Design the top end of a camera crane's column. It joins the column tube to the steel post on which the crane pans, and it stops the pan brake's collar from turning.

Heights are from the tube's top face. The aluminium tube is 170 mm outside with a 4 mm wall, and the joint is permanent. The post's spigot is 69.94 mm across and 50 mm long; its shoulder rests at +34 mm. It has six radial M8 threads, 14 mm deep, equally spaced at +24 mm.

The brake collar also lies at +34. Its bore is 130.3 mm, and a tongue 19.94 mm wide and 9 mm high points inward from it to radius 55, with 0.5 mm chamfers at its tip and 3.1 mm root fillets. The turning hub leaves a ring-shaped space between radius 54 and the collar, up to +45.

Loads: 2.1 kN m of bending from the post, 340 N m of brake torque. One per crane, 30 a year.

Both neighbours are round, so this is a turned piece, in 6061-T6 so that it can be welded to the aluminium tube. A 16 mm spigot, 161.4 mm across, centres it in the tube before welding.

The 70 mm bore runs the full 50 mm. Over the 48 mm left between chamfers, 2.1 kN m presses the wall with about 6M/dL² = 78 MPa. The neck is 140 mm across. On its bare round the screws' flat heads would touch only along a line, bed in and lose their grip, so each hole has a spot face 15 mm across and 0.5 mm deep. From there M8 × 45 screws pass through 34.5 mm of wall and enter the post by 10.5 mm.

A rim 10 mm high stands on top, between radius 55 and 62. That keeps it 1 mm from the turning hub. A 20 mm gap milled in it takes the tongue, with 1 mm chamfers to lead it in. Left sharp, the gap's upright outer corners would foul the tongue's root fillets by about 0.02 mm a side. They are chamfered by 1 mm too: 0.5 mm would end just where the fillets begin, with nothing left for the collar's play. Brake torque gives 340 / 0.058 = 5.9 kN there, about 140 MPa on the 4.7 × 9 mm of the gap's side that bears, against a yield of about 275 MPa.

The part in FreeCAD (millimetres):

```python
"""Column head. A gap at the back of the rim on its top takes the tongue of the pan brake's collar."""

import math
import FreeCAD as App
import Part
from FreeCAD import Vector

CLEAR = {3: 3.4, 4: 4.5, 5: 5.5, 6: 6.6, 8: 9, 10: 11, 12: 13.5}
COLUMN_D, COLUMN_WALL, COLUMN_TOP = 170, 4, 888
SOCKET_TOP = 922
POST_SPIGOT = 70
POST_SCREW_Z = 912
SPOT_FACE = (15, 0.5)  # a flat seat for each screw's head, across and deep
PAN_HUB_D = 140
BRAKE_D = 130
BRAKE_RIM = 10
BRAKE_TONGUE, BRAKE_LEAD_IN, BRAKE_RELIEF = (20, 9), 1, 3  # the collar's tongue, wide and high; the column's rim stands back from the collar's bore
Z = Vector(0, 0, 1)


def ring(pcd, count, start=0):
    return [(pcd / 2 * math.cos(math.radians(start + 360 * k / count)), pcd / 2 * math.sin(math.radians(start + 360 * k / count))) for k in range(count)]


def face(points):
    return Part.Face(Part.makePolygon(points + points[:1]))


def turned(*points):
    """Revolves the half section (radius, z) about z; a third number at a corner is its chamfer."""
    corners = [Vector(0, p[0], p[1]) for p in points]
    section = []
    for k, p in enumerate(points):
        corner = corners[k]
        if len(p) > 2:
            for other in (corners[k - 1], corners[(k + 1) % len(corners)]):
                section.append(corner + (other - corner).normalize() * p[2])
        else:
            section.append(corner)
    return face(section).revolve(Vector(0, 0, 0), Z, 360)


def drilled(pcd, height, count, d, depth):
    """Cylinders that run from the pitch circle in towards the z axis."""
    return [Part.makeCylinder(d / 2, depth, Vector(x, y, height), Vector(-x, -y, 0)) for x, y in ring(pcd, count)]


r, high, rim = COLUMN_D / 2, SOCKET_TOP - COLUMN_TOP, BRAKE_D / 2 - BRAKE_RELIEF
head = turned((POST_SPIGOT / 2, -16), (r - COLUMN_WALL - 0.3, -16, 1), (r - COLUMN_WALL - 0.3, 0), (r, 0), (r, 12, 2), (PAN_HUB_D / 2, 12), (PAN_HUB_D / 2, high, 1), (rim, high),
              (rim, high + BRAKE_RIM, 0.5), (BRAKE_D / 2 - BRAKE_RIM, high + BRAKE_RIM), (BRAKE_D / 2 - BRAKE_RIM, high), (POST_SPIGOT / 2, high, 1))

# the gap runs through the rim only
wall = [(BRAKE_TONGUE[0] / 2, high), (BRAKE_TONGUE[0] / 2, high + BRAKE_RIM - BRAKE_LEAD_IN), (BRAKE_TONGUE[0] / 2 + BRAKE_LEAD_IN, high + BRAKE_RIM)]
wall += [(-x, z) for x, z in wall[::-1]]
gap = face([Vector(x, BRAKE_D / 2 - 2 * BRAKE_RIM, z) for x, z in wall]).extrude(Vector(0, 2 * BRAKE_RIM, 0))
head = head.cut(gap)

inner = math.sqrt(rim ** 2 - (BRAKE_TONGUE[0] / 2) ** 2) - BRAKE_LEAD_IN  # the gap's outer corners are chamfered from here, clear of the tongue's root fillets
mouth = [(BRAKE_TONGUE[0] / 2, inner), (BRAKE_TONGUE[0] / 2 + 2 * BRAKE_LEAD_IN, inner + 2 * BRAKE_LEAD_IN)]
mouth += [(-x, y) for x, y in mouth[::-1]]
head = head.cut(face([Vector(x, y, high) for x, y in mouth]).extrude(Z * BRAKE_RIM))

# both start 1 mm outside the neck
head = head.cut(drilled(PAN_HUB_D + 2, POST_SCREW_Z - COLUMN_TOP, 6, CLEAR[8], PAN_HUB_D / 2 - 25))
head = head.cut(drilled(PAN_HUB_D + 2, POST_SCREW_Z - COLUMN_TOP, 6, SPOT_FACE[0], SPOT_FACE[1] + 1))

result = head.removeSplitter()
Part.show(result)
```
